A control box of about 2 kg hangs on the side of a fire monitor's gear case. It needs a carrier between the two.

Datum: the midpoint between two M6 threads in the case's pad, which lie level and 40 mm apart. The pad is 60 × 18 mm. Seen from the box's side, the box's centre lies 16 mm left and 12 mm below. The box is 160 mm wide and 120 mm high, with a flat back that covers the pad. Its four M5 screws come from inside, at 68 mm left and 36 mm right, 3 mm above and 47 mm below the datum; they reach 5 mm past its back.

An M5 earth screw must stay within reach, left of the box and near its lower edge. Vehicle vibration and hosing. 150 a year.

The box hides the pad's screws, so the plate goes on first and the box is then screwed to it from inside. The M6 heads must lie flush, so their holes are countersunk to 13.5 mm. That sinks 3.5 mm into a 5 mm plate and leaves a sound edge below.

The M5 threads are cut in the plate itself. In 5 mm of mild steel they have six turns, and the screws end flush at the back. S235 is strong enough, since the load is small.

The plate measures 176 × 74 mm. It covers the four box screws, and on the left it stands 20 mm out from behind the box. The earth screw sits in that strip, 107 mm left and 48 mm below the datum. The outline is laser-cut with 3 mm corners, then drilled, tapped, countersunk and tumbled. Mild steel rusts when it is hosed, so the plate is then painted black. The threads, the countersinks and a 12 mm circle round the earth screw are masked, since paint there would break the earth's path. Once the earth lead is screwed down tight, its lug and the bare steel round it are painted over, so that water can't rust the contact.

CAD program (CadQuery, mm):

```python
"""Box plate, seen from the box's side: x runs right and y up.

The datum between the pad's threads lies at x = 0, y = 907. The pad's side is z = 0, and the box's side z = 5.
"""

import cadquery as cq

PAN_Z = 907  # height of the pad's two M6 threads
CLEARANCE = {3: 3.4, 4: 4.5, 5: 5.5, 6: 6.6, 8: 9, 10: 11, 12: 13.5}
PAD_PITCH = 40
BOX_X = -16
BOX_Z = 895
BOX_R = 3
BOX_PLATE_T, BOX_PLATE_X, BOX_PLATE_Z, BOX_FIXINGS, EARTH_AT = 5, (-116, 60), (849, 923), (104, 50), (-107, 859)


def corners(w, h):
    return [(i * w / 2, j * h / 2) for i in (-1, 1) for j in (-1, 1)]


PAD_HOLES = [(s * PAD_PITCH / 2, PAN_Z) for s in (-1, 1)]
BOX_FIXING_SPOTS = [(BOX_X + x, BOX_Z + y - 10) for x, y in corners(*BOX_FIXINGS)]

result = (
    cq.Workplane("XY")
    .center(sum(BOX_PLATE_X) / 2, sum(BOX_PLATE_Z) / 2)
    .rect(BOX_PLATE_X[1] - BOX_PLATE_X[0], BOX_PLATE_Z[1] - BOX_PLATE_Z[0])
    .extrude(BOX_PLATE_T)
    .edges("|Z")
    .fillet(BOX_R)
    .faces(">Z")
    .workplane(origin=(0, 0, 0))
    .pushPoints(BOX_FIXING_SPOTS + [EARTH_AT])
    .hole(5)
    .faces(">Z")
    .workplane(origin=(0, 0, 0))
    .pushPoints(PAD_HOLES)
    .cskHole(CLEARANCE[6], 13.5, 90)
)
```
